- Joins the rod end of a counterbalance cylinder to its gas accumulator, and carries the fittings.
- Datum: the cylinder's axis and the block's face toward the barrel.
- Barrel: 75 mm outside, enters 12 mm, sealed on its outside by an O-ring.
- Rod gland round a 32 mm piston rod, put in from the barrel's side: 56 mm across with an O-ring, shoulder 55 mm from the datum face, then a 44 mm neck that passes out.
- Four M10 tie rods at ±34 mm both ways.
- Accumulator: port M22 × 1.5 on the datum face, 125 mm above the axis; an M8 screw on the same line holds its strap at the far face.
- On one free side: a 67 mm gauge (M12 × 1.5), a safety valve (M20 × 1.5) and two test couplings (M12 × 1.5).
- Oil at 90 to 107 bar, 160 at the safety valve; up to 0.7 l/s. 1,000 a year.

Every port meets one oil way, so a solid block beats pipes and a manifold. C45 flat bar is sawn with stock to spare and milled to 92 × 216 × 65 mm, as the fittings' sealing rings need smooth faces; the stepped bore is cut in one holding, which keeps barrel and gland in line.

A 14 mm gallery is drilled from the top, 23 mm behind the datum face, down into the main bore. At 0.7 l/s the oil moves at 4.5 m/s. The accumulator's port runs straight into it, and 6 mm drillings lead to the valve and the couplings. The gauge's port opens directly into the bore. A plug in an M20 × 1.5 thread closes the gallery.

The bore is 59 mm where the gallery breaks in and 56 mm beyond, so the gland's O-ring passes the sharp edge without touching it.

At 160 bar the gland pushes on its shoulder with 1,659 mm² × 16 = 26.5 kN. The 10 mm of steel behind it sees 15 MPa in shear.

The model, in build123d:

```python
"""Valve block. The cylinder's axis is x, the datum face toward the barrel lies at x = 385, and the accumulator's port is toward +z."""

import math
from typing import NamedTuple
from build123d import *

PITCH = {3: 0.5, 4: 0.7, 5: 0.8, 6: 1, 8: 1.25, 10: 1.5, 12: 1.75, 16: 2, 20: 2.5, 24: 3}
CLEAR = {3: 3.4, 4: 4.5, 5: 5.5, 6: 6.6, 8: 9, 10: 11, 12: 13.5, 16: 17.5, 20: 22, 24: 25}
SINK = {6: 11, 8: 15, 12: 20, 16: 26, 20: 32}  # counterbores
FINE = 1.5  # pitch of oil ports
LEAD_IN = 1  # chamfer of milled seats


def spot(axis, at, level):
    """The point that lies at `level` along an axis, and at `at` across it."""
    u, v = at
    return Vector({"x": (level, u, v), "y": (u, level, v), "z": (u, v, level)}[axis])


def way(side):
    return spot(side[1], (0, 0), 1 if side[0] == "+" else -1)


def across(axis, level):
    return Pos(spot(axis, (0, 0), level)) * Location({"x": Plane.YZ, "y": Plane.XZ, "z": Plane.XY}[axis])


def grid(du, dv, centre=(0, 0)):
    return [(centre[0] + a * du, centre[1] + b * dv) for a, b in ((1, 1), (-1, 1), (-1, -1), (1, -1))]


def outline(points):
    """A polygon; a third number rounds that corner."""
    corners = [Vector(p[0], p[1]) for p in points]
    bends = []
    for k, (p, corner) in enumerate(zip(points, corners)):
        back, on = (corners[k - 1] - corner).normalized(), (corners[(k + 1) % len(corners)] - corner).normalized()
        r, half = p[2] if len(p) > 2 else 0, math.radians(back.get_angle(on)) / 2
        bends.append((corner + back * (r / math.tan(half)), corner + (back + on).normalized() * (r / math.sin(half) - r), corner + on * (r / math.tan(half))) if r else (corner,))
    edges = []
    for bend, following in zip(bends, bends[1:] + bends[:1]):
        edges += [Edge.make_three_point_arc(*bend)] if len(bend) > 1 else []
        edges.append(Edge.make_line(bend[-1], following[0]))
    face = Face(Wire(edges))
    return Sketch([face if face.normal_at().Z > 0 else -face])


def oblong(u0, u1, v0, v1, r=0):
    return outline([(u0, v0, r), (u1, v0, r), (u1, v1, r), (u0, v1, r)])


def slab(sketch, axis, a, b, mode=Mode.ADD, draft=0, edge=0):
    """Extrudes a sketch from a to b along an axis, with draft toward b, or with its rims rounded."""
    run = spot(axis, (0, 0), b - a).normalized()
    face = (across(axis, a) * sketch).face()
    face = face if face.normal_at().dot(run) > 0 else -face
    solid = extrude(face, abs(b - a), dir=run, taper=draft, mode=Mode.PRIVATE).solid()
    if edge:
        solid = solid.fillet(edge, [e for e in solid.edges() if abs((e @ 0.5 - e @ 0.25).dot(run)) < 1e-6])
    add(solid, mode=mode)


class Pad(NamedTuple):
    """A round face of a casting that is cast with stock and milled flat."""
    point: Vector
    out: Vector
    d: float
    inner: float


class Seat(NamedTuple):
    """A bored seat with a lead-in; `cored` is the diameter that is open under its floor."""
    point: Vector
    out: Vector
    d: float
    depth: float
    cored: float
    above: float


class Groove(NamedTuple):
    """A circlip's groove in a seat; `point` lies level with its inner wall."""
    point: Vector
    out: Vector
    d: float
    width: float
    bore: float


class Holes(NamedTuple):
    """Drilled, reamed or tapped holes; `sink` is a counterbore's (diameter, depth)."""
    points: list
    out: Vector
    d: float
    depth: float
    pitch: float = 0
    through: bool = False
    sink: tuple = ()
    reamed: bool = False


def seat(side, level, d, depth, cored=0, at=(0, 0), above=0):
    return Seat(spot(side[1], at, level), way(side), d, depth, cored, above)


def drilled(side, level, points, d, depth, **more):
    return Holes([spot(side[1], p, level) for p in points], way(side), d, depth, **more)


def tapped(side, level, points, m, depth, through=False, pitch=0):
    return drilled(side, level, points, m, depth, pitch=pitch or PITCH[m], through=through)


def cleared(side, level, points, m, depth, sunk=0):
    return drilled(side, level, points, CLEAR[m], depth, through=True, sink=(SINK[m], sunk) if sunk else ())


def cutters(feature):
    """The solids that a seat or a set of holes takes away."""
    if isinstance(feature, Pad):
        return []
    if isinstance(feature, Groove):
        return [Solid.make_cylinder(feature.d / 2, feature.width, Plane(feature.point, z_dir=feature.out))]
    r, deep = feature.d / 2, feature.depth
    if isinstance(feature, Seat):
        mouth = [(r + LEAD_IN, 0), (r, -LEAD_IN)] if not feature.above else [(r, feature.above)]
        steps, points = [(0, feature.above), *mouth, (r, -deep), (0, -deep)], [feature.point]
    else:
        over = 2 if feature.pitch or not feature.through else 0.5
        mouth = [(feature.sink[0] / 2, over), (feature.sink[0] / 2, -feature.sink[1]), (r, -feature.sink[1])] if feature.sink else [(r, over)]
        core, run_out = r - feature.pitch / 2, deep + 3 * feature.pitch
        foot = [(r, -deep), (core, -deep), (core, -run_out), (0, -run_out)] if feature.pitch else [(r, -deep), (0, -deep)]
        steps, points = [(0, over), *mouth, *([(r, -deep - 0.5), (0, -deep - 0.5)] if feature.through else foot)], feature.points
    tool = Solid.revolve(Face(Wire.make_polygon([(a, 0, b) for a, b in steps])), 360, Axis.Z)
    return [tool.moved(Location(Plane(p, z_dir=feature.out))) for p in points]


def machine(features):
    if tools := [tool for feature in features for tool in cutters(feature)]:
        add(tools, mode=Mode.SUBTRACT)


BARREL_D = 75
BLOCK = 46
VALVE_X, VALVE_TOP, GALLERY_X = (385, 450), 170, 408
TIE_D = 10
TIE_RODS = grid(34, 34)
ACCUMULATOR_Z = 125
GAUGE_Z = 0
SAFETY_Z = 65
COUPLING_Z = (108, 146)
VALVE_CUTS = [  # the gallery opens into the wider bore, so that the gland's seal passes clear of it
    seat("-x", VALVE_X[0], BARREL_D, 12), seat("-x", VALVE_X[0] + 12, 59, 21), seat("-x", VALVE_X[0] + 33, 56, 22), seat("-x", VALVE_X[1] - 10, 44, 10, 44),
    cleared("+x", VALVE_X[1], TIE_RODS, TIE_D, VALVE_X[1] - VALVE_X[0]), tapped("+x", VALVE_X[1], [(0, ACCUMULATOR_Z)], 8, 16),
    drilled("+z", VALVE_TOP, [(GALLERY_X, 0)], 14, VALVE_TOP - 22), tapped("+z", VALVE_TOP, [(GALLERY_X, 0)], 20, 16, pitch=FINE),
    tapped("-x", VALVE_X[0], [(0, ACCUMULATOR_Z)], 22, 17, pitch=FINE),
    drilled("-y", -BLOCK, [(GALLERY_X, z) for z in (SAFETY_Z, *COUPLING_Z)], 6, BLOCK), tapped("-y", -BLOCK, [(GALLERY_X, SAFETY_Z)], 20, 16, pitch=FINE),
    tapped("-y", -BLOCK, [(GALLERY_X, z) for z in (GAUGE_Z, *COUPLING_Z)], 12, 15, pitch=FINE)]

with BuildPart() as block:
    slab(oblong(-BLOCK, BLOCK, -BLOCK, VALVE_TOP), "x", *VALVE_X)
    machine(VALVE_CUTS)

result = block.part
```
